- Closes the back and underside of the housing that rides up and down a mast behind the patient.
- Datum: centre of the panel's top edge, on its inner face; left means the patient's left.
- Housing: 626 mm wide between end caps, 111 mm deep inside. Its underside is 373 mm below the datum.
- M6 posts end on the inner face: ±76 at 48 down; ±122 at 213 and 263 down. The lower four also clamp a push handle outside.
- End caps: M4 at ±305, 58 and 283 down.
- 22 mm panel units: stop button 200 right, 78 down; terminal socket 235 left, 158 down.
- A warm circuit board, 140 × 84 mm, is centred 180 left, 93 down.
- Through the underside pass the mast (120 wide, 3 mm from the inner face), 28 mm gas springs at ±146, and moving cables. With the housing at its highest, the mast ends 358 mm below the datum.
- Wiped clean. 50 a year.

One sheet can close both back and underside, so I cut it by laser from 2 mm 5052, bend the lower edge into a roll and powder-coat it. This alloy takes the roll without cracking.

The roll has a 60 mm outside radius, which keeps a sharp corner away from the helper. A 52 mm flat then runs forward beneath the housing and stops 1 mm short of its front.

Mast, springs and cables need a way through, so a notch 332 mm wide takes out the middle of the roll and underside. It passes the gas springs with 6 mm on each side.

Left open at the back, the notch would be a finger trap. It starts 299 mm below the datum, so with the housing at its highest 59 mm would stand open above the mast, and on the way down the notch's top edge would shear past the mast's top with a gap of 3 mm. A flat tongue of the same sheet, 324 mm wide, therefore runs straight down behind the mast to 373 mm, and still laps the mast's top by 15 mm at the highest. Here no roll shields the helper from the sheet's lower edge, so both rims of that edge are rounded to 0.5 mm before coating.

A 4 mm slit on each side parts the tongue from the roll, and ends in a 6 mm hole so that no crack starts there. To keep the tongue flat, the roll is bent in small steps on a press brake, with a gap in punch and die across the middle.

The panel carries little. Pushing forces go from the handle's feet straight into the four posts behind, with the sheet clamped between. Plain 6.6 mm holes suit those screws, and 22.3 mm ones the panel units. Six slots, 4 mm wide, let heat out behind the circuit board.

The model, in CadQuery:

```python
"""Rear panel. x runs down the panel, y toward the wearer's left, z forward.

The origin is on the outer face, 2 mm behind the brief's datum.
"""

import cadquery as cq

SIDES = {1: "left", -1: "right"}
CLEAR = {3: 3.4, 4: 4.5, 5: 5.5, 6: 6.6, 8: 9, 10: 11}


def pairs(x, *ys):
    """Points at +x and -x, for each y."""
    return [(s * x, y) for y in ys for s in (1, -1)]


MAST_D = 60
MAST_Y = 630
RAIL_PAD_T = 6
GAS_X = 146
GUIDES = {15: (15, 15, 28, 34, 61, (26, 26), 4, (7.5, 5.3)), 20: (20, 17.5, 30, 44, 77, (32, 36), 5, (9.5, 8.5))}
PLATE_T = 12
PLATE_BACK = MAST_Y - MAST_D / 2 - RAIL_PAD_T - GUIDES[20][2]
PLATE_Y = PLATE_BACK - PLATE_T
PANEL_T = 2
PANEL_X = 313
HOUSING_REAR = MAST_Y + 35
HOUSING_LOW = -130
HOUSING_TOP = 245
HOUSING_R = 60
BUTTON_D = 22
REAR_UNITS = {"Stop button": (-200, 165), "Terminal socket": (235, 85)}  # for the helper
HANDLE_POSTS, TOP_POSTS = pairs(122, -20, 30), pairs(76, 195)
CAP_SCREWS = [(305, -40), (305, 185)]


def rounded(x0, x1, y0, y1, r, height):
    """A block on the outer face, with its upright edges rounded."""
    return (
        cq.Workplane("XY")
        .box(x1 - x0, y1 - y0, height, centered=False)
        .edges("|Z")
        .fillet(r)
        .translate((x0, y0, 0))
    )


def pins(spots, d):
    return cq.Workplane("XY").pushPoints(spots).circle(d / 2).extrude(PANEL_T)


edge = HOUSING_TOP - PANEL_T
flat = edge - HOUSING_LOW - HOUSING_R
low = edge - HOUSING_LOW
front = HOUSING_R + HOUSING_REAR - HOUSING_R - PLATE_Y - 1
bend = HOUSING_R - PANEL_T

# The folded strip
panel = (
    cq.Workplane("XZ")
    .moveTo(0, 0)
    .lineTo(flat, 0)
    .tangentArcPoint((low, HOUSING_R), relative=False)
    .lineTo(low, front)
    .lineTo(low - PANEL_T, front)
    .lineTo(low - PANEL_T, HOUSING_R)
    .tangentArcPoint((-bend, -bend))
    .lineTo(0, PANEL_T)
    .close()
    .extrude(PANEL_X, both=True)
)

notch, half, slit = flat - 14, GAS_X + 20, 4
panel = panel.cut(rounded(notch, 500, -half, half, slit / 2, 150))
panel = panel.union(rounded(notch - 20, low, slit - half, half - slit, 8, PANEL_T))  # a tongue that stays flat, so that no finger gets over the mast's top
panel = panel.cut(pins([(notch + slit / 2, s * (half - slit / 2)) for s in SIDES], slit + 2))  # round ends for the slits beside it

caps = [(s * x, z) for x, z in CAP_SCREWS for s in SIDES]
for points, d in ((REAR_UNITS.values(), BUTTON_D + 0.3), (HANDLE_POSTS + TOP_POSTS, CLEAR[6]), (caps, CLEAR[4])):
    panel = panel.cut(pins([(edge - z, x) for x, z in points], d))

slots = (
    cq.Workplane("XY")
    .pushPoints([(60 + 10 * k, 180) for k in range(6)])
    .slot2D(100 + 4, 4, 90)
    .extrude(PANEL_T)
)
result = panel.cut(slots)
```
